A servo motor hangs on its machine by this piece, which also carries the front shaft bearing. Sizes are from the mounting face, rearward positive; angles are seen from the rear.

- Machine plate: 70 H7 bore for a 3 mm high pilot; four bolts through 6 mm holes on a 90 mm circle; 80 mm square outline.
- A coupling hub up to 60 mm across may turn 3 mm in front of the face.
- Bearing: 35 mm outside, from 7 to 17 mm, free to slide. A spring in front of it needs 1.8 mm and pushes with up to 110 N.
- Shaft seal: 16 × 26 × 5 mm, pressed in from the front.
- Motor body: end face at 11 mm, 65 H6 bore, M4 threads 10 mm deep at radius 37.5 mm, at 28° and every 90° on. It is 73 mm across toward the corners.
- Load: 254 N radial at the bearing; 2.9 N m.
- Oil in front must stay out of the body. An O-ring of 63 mm bore and 1 mm cord seals the spigot in the body's bore.
- 6,000 a year.

Bearing seat, pilot and spigot must share one axis, while the rest only has to be stiff. A die casting in A380 with turned seats suits that at 6,000 a year.

The flange is 11 mm thick where the body sits and 8 mm at the corners, which are relieved for the bolt heads. Six 2.5 mm ribs join the bearing hub to the spigot. Pockets and curved slots core out the thick places, which would otherwise be prone to shrinkage pores.

The 6 mm spigot has an O-ring groove. The nose stands at −1.5 mm, so a hub at −3 mm clears it by 1.5 mm. A thin lip parts the seal's bore from the spring's room.

The M4 screws come from the front, and their heads end 2.5 mm below the mounting face. Twelve-millimetre screws grip 7.5 mm of thread. Their 8 mm counterbores cut into the pilot's edge at four places; the rest of the pilot still centres the motor.

The part in build123d (millimetres):

```python
"""Flange bracket."""

from math import radians, tan
from build123d import *

STOCK = 0.5  # left on a casting's machined faces
DRAFT = 1.5
CORE_DRAFT = 3
LEAD_IN = 0.5
CLEAR = {3: 3.4, 4: 4.5}  # clearance holes by thread
SPIGOT_PLAY = 0.03
SPIGOT_L = 6
GROOVE_FROM, GROOVE_W, GROOVE_DEPTH = 1.2, 1.4, 0.75  # O-ring groove, from the spigot's root
FLANGE, FLANGE_R, FLANGE_T, FLANGE_BLEND = 80, 8, 8, 1
PAD_W, FRAME_X = 46, 11
PILOT_D, PILOT_H = 70, 3
MOUNT_PCD, MOUNT_D = 90, 6
RECESS_R, NOSE_R, RECESS_Z = 31, 16, 1  # ring recess in the front face
NOSE_X = -1.5  # set back, so that a hub on the shaft's shoulder runs clear
POCKET_R, HUB_R, WEB_Z = 29.5, 21, 4.5
RIBS, RIB_T = 6, 2.5
RELIEF_R, RELIEF_W, RELIEF_FROM, RELIEF_ARC = 34.6, 2.6, 58, 48
FACE_SLOT_R, FACE_SLOT_W, FACE_SLOT_FROM, FACE_SLOT_ARC = 38.6, 3, 41, 20  # cored in the mounting face
HEAD_BORE, HEAD_SEAT_X = 8, 6.5  # counterbores of the front screws
SCREW_R = 37.5
SCREW_ANGLE = 28
BODY_R = 36.5
FRONT_BORE = 65
FRONT_BEARING, FRONT_BEARING_X = (17, 35, 10), 7  # 6003, floating
SPRING_ROOM = 1.8
SPRING_X = FRONT_BEARING_X - SPRING_ROOM
FRONT_SEAL, FRONT_SEAL_X, SEAL_STOP = (16, 26, 5), -1, 1  # goes in from the front, against a shoulder
ON_BASE = (Align.CENTER, Align.CENTER, Align.MIN)


def lean(height, angle=DRAFT):
    """How far a drafted wall moves over its height."""
    return height * tan(radians(angle))


def outline(points, plane=Plane.XZ):
    """A closed sketch through (u, v) or (u, v, corner radius); on XZ it is a half section to revolve."""
    with BuildSketch(plane) as sketch:
        with BuildLine():
            Polyline(*[p[:2] for p in points], close=True)
        make_face()
        for u, v, radius in (p for p in points if len(p) == 3):
            fillet(sketch.vertices().sort_by_distance((u, v, 0))[0], radius)
    return sketch.sketch


def corners(sketch, r_from, r_to):
    """The sketch's corners that lie between two radii."""
    return [v for v in sketch.vertices() if r_from < Vector(v.X, v.Y).length < r_to]


def edges_at(part, z):
    return part.edges().filter_by(lambda e: abs(e.bounding_box().min.Z - z) < 0.01 and e.bounding_box().size.Z < 0.01)


def drafted(sketch, amount, angle, end_radius=0):
    """Prisms that narrow by the angle as they leave the sketch, with the far edges rounded."""
    solids = []
    for face in sketch.faces():
        z = face.center().Z
        prism = Solid.extrude(face, (0, 0, amount))
        walls = prism.faces().filter_by(lambda f: f.bounding_box().size.Z > 0.01)
        prism = prism.draft(walls, Plane((0, 0, z), z_dir=(0, 0, amount)), angle)
        solids.append(prism.fillet(end_radius, edges_at(prism, z + amount)) if end_radius else prism)
    return solids


def curved_slots(count, r, width, start, arc, z):
    with BuildSketch(Plane.XY.offset(z)) as slots:
        for angle in range(start, start + 360, 360 // count):
            SlotArc(Edge.make_circle(r, start_angle=angle, end_angle=angle + arc), width)
    return slots.sketch


def spigot_cut(d, root, way):
    """What the lathe takes off round a spigot and its seating face; way is +1 or -1 along Z."""
    r, far = (d - SPIGOT_PLAY) / 2, FLANGE
    steps = [(far, 0), (r, 0), (r, GROOVE_FROM), (r - GROOVE_DEPTH, GROOVE_FROM), (r - GROOVE_DEPTH, GROOVE_FROM + GROOVE_W),
             (r, GROOVE_FROM + GROOVE_W), (r, SPIGOT_L - LEAD_IN), (r - LEAD_IN, SPIGOT_L), (r - LEAD_IN, SPIGOT_L + 2), (far, SPIGOT_L + 2)]
    return outline([(u, root + way * v) for u, v in steps])


FLANGE_HUB_Z = FRAME_X + SPIGOT_L
SEAL_R, SEAL_FLOOR = FRONT_SEAL[1] / 2, FRONT_SEAL_X + FRONT_SEAL[2]
SEAL_BORE = [(SEAL_R + LEAD_IN, NOSE_X), (SEAL_R, NOSE_X + LEAD_IN), (SEAL_R, SEAL_FLOOR)]
FLANGE_BORE = [(SEAL_R - SEAL_STOP, NOSE_X), (SEAL_R - SEAL_STOP, SPRING_X), (FRONT_BEARING[1] / 2, SPRING_X),
               (FRONT_BEARING[1] / 2, FLANGE_HUB_Z - LEAD_IN), (FRONT_BEARING[1] / 2 + LEAD_IN, FLANGE_HUB_Z)]


def cored_bore(bore, way):
    """The core that leaves stock in a stepped bore; it draws toward way along Z."""
    walls = [(a[0], a[1], b[1]) for a, b in zip(bore, bore[1:]) if a[0] == b[0]]
    points = [(0, walls[0][1] - way * 2)]
    for k, (r, z0, z1) in enumerate(walls):
        start = z0 + way * STOCK if k else z0 - way * 2
        end = walls[k + 1][1] + way * STOCK if k + 1 < len(walls) else z1 + way * 2
        root = (0.6,) if k else ()
        points += [(r - STOCK / 2 - lean(abs(end - start), 2), start, *root), (r - STOCK / 2, end)]
    return outline(points + [(0, points[-1][1])])


def flange_casting():
    """The flange bracket as it leaves the die, parted at its mounting face."""
    pad_top, hub_top = FRAME_X + STOCK, FLANGE_HUB_Z + STOCK
    front, nose = -PILOT_H - STOCK, NOSE_X - STOCK
    with BuildPart() as casting:
        with BuildSketch(Plane.XY.offset(-STOCK)):
            RectangleRounded(FLANGE, FLANGE, FLANGE_R)
        extrude(amount=pad_top + STOCK, taper=1)
        # corner reliefs for the mounting bolts
        with BuildSketch(Plane.XY.offset(pad_top), mode=Mode.PRIVATE) as relief:
            with Locations((PAD_W / 2, PAD_W / 2)):
                Rectangle(FLANGE / 2, FLANGE / 2, align=Align.MIN)
            Circle(BODY_R, mode=Mode.SUBTRACT)
            fillet(corners(relief, 0, BODY_R + 1), 3)
        with PolarLocations(0, 4):
            add(drafted(relief.sketch, FLANGE_T - pad_top, CORE_DRAFT, 0.8), mode=Mode.SUBTRACT)
        rim = edges_at(casting.part, FLANGE_T).filter_by(lambda e: Vector(e.center().X, e.center().Y).length > MOUNT_PCD / 2)
        fillet(rim, FLANGE_BLEND)
        # pilot, spigot and bearing hub
        spigot_r, pilot_r = FRONT_BORE / 2 + STOCK, PILOT_D / 2 + STOCK
        revolve(outline([(0, front), (pilot_r, front), (pilot_r + 0.2, -STOCK, 0.8), (pilot_r + 2, -STOCK), (pilot_r + 2, 1), (spigot_r + 2, 1),
                         (spigot_r + 2, pad_top), (spigot_r + 0.2, pad_top, 0.8), (spigot_r, hub_top), (0, hub_top)]), Axis.Z)
        revolve(outline([(0, front), (0, nose), (NOSE_R, nose), (NOSE_R + 0.3, RECESS_Z, 1.5), (RECESS_R - 0.3, RECESS_Z, 1.5), (RECESS_R, front)]),
                Axis.Z, mode=Mode.SUBTRACT)
        # pockets between the ribs
        with BuildSketch(Plane.XY.offset(hub_top), mode=Mode.PRIVATE) as pockets:
            Circle(POCKET_R)
            Circle(HUB_R, mode=Mode.SUBTRACT)
            with PolarLocations(HUB_R, RIBS, 90):
                Rectangle(POCKET_R, RIB_T, mode=Mode.SUBTRACT)
            fillet(pockets.vertices(), 1.6)
        add(drafted(pockets.sketch, WEB_Z - hub_top, 2, 1), mode=Mode.SUBTRACT)
        revolve(cored_bore(FLANGE_BORE, 1), Axis.Z, mode=Mode.SUBTRACT)
        # curved slots core out the thick rim: four under the frame, and four in the mounting face
        slots = curved_slots(4, RELIEF_R, RELIEF_W, RELIEF_FROM, RELIEF_ARC, pad_top + 1)
        add(drafted(slots, WEB_Z - pad_top - 1, CORE_DRAFT, 0.7), mode=Mode.SUBTRACT)
        slots = curved_slots(4, FACE_SLOT_R, FACE_SLOT_W, FACE_SLOT_FROM, FACE_SLOT_ARC, -STOCK)
        add(drafted(slots, WEB_Z + STOCK, CORE_DRAFT, 0.8), mode=Mode.SUBTRACT)
        # cored leads of the holes
        with Locations((0, 0, -STOCK)), PolarLocations(MOUNT_PCD / 2, 4, 45):
            Cone(MOUNT_D / 2 - 0.7, MOUNT_D / 2 - 0.25, FLANGE_T + STOCK, align=ON_BASE, mode=Mode.SUBTRACT)
        with Locations((0, 0, front)), PolarLocations(SCREW_R, 4, SCREW_ANGLE):
            Cone(HEAD_BORE / 2 - 0.25, HEAD_BORE / 2 - 0.75, HEAD_SEAT_X - STOCK - front, align=ON_BASE, mode=Mode.SUBTRACT)
    return casting.part


pilot_r, step_r = PILOT_D / 2, (NOSE_R + RECESS_R) / 2
with BuildPart() as bracket:
    add(flange_casting())
    # turned: nose, pilot and mounting face; seating face and spigot; bores of the seal and the bearing
    revolve(outline([(0, NOSE_X), (step_r, NOSE_X), (step_r, -PILOT_H), (pilot_r - LEAD_IN, -PILOT_H), (pilot_r, LEAD_IN - PILOT_H), (pilot_r, 0),
                     (FLANGE, 0), (FLANGE, -2 * PILOT_H), (0, -2 * PILOT_H)]), Axis.Z, mode=Mode.SUBTRACT)
    fillet(bracket.faces().filter_by(Plane.XY).sort_by_distance((0, FLANGE / 2 - 1, 0))[0].outer_wire().edges(), FLANGE_BLEND)
    revolve(spigot_cut(FRONT_BORE, FRAME_X, 1), Axis.Z, mode=Mode.SUBTRACT)
    revolve(outline([(0, NOSE_X), *FLANGE_BORE, (BODY_R, FLANGE_HUB_Z), (BODY_R, FLANGE_HUB_Z + 2), (0, FLANGE_HUB_Z + 2)]), Axis.Z, mode=Mode.SUBTRACT)
    revolve(outline([(0, NOSE_X), *SEAL_BORE, (0, SEAL_FLOOR)]), Axis.Z, mode=Mode.SUBTRACT)
    with PolarLocations(MOUNT_PCD / 2, 4, 45):
        Hole(MOUNT_D / 2)
    with Locations(Plane.XY.offset(-PILOT_H).rotated((180, 0, 0))), PolarLocations(SCREW_R, 4, -SCREW_ANGLE):
        CounterBoreHole(CLEAR[4] / 2, HEAD_BORE / 2, HEAD_SEAT_X + PILOT_H)

result = bracket.part
```
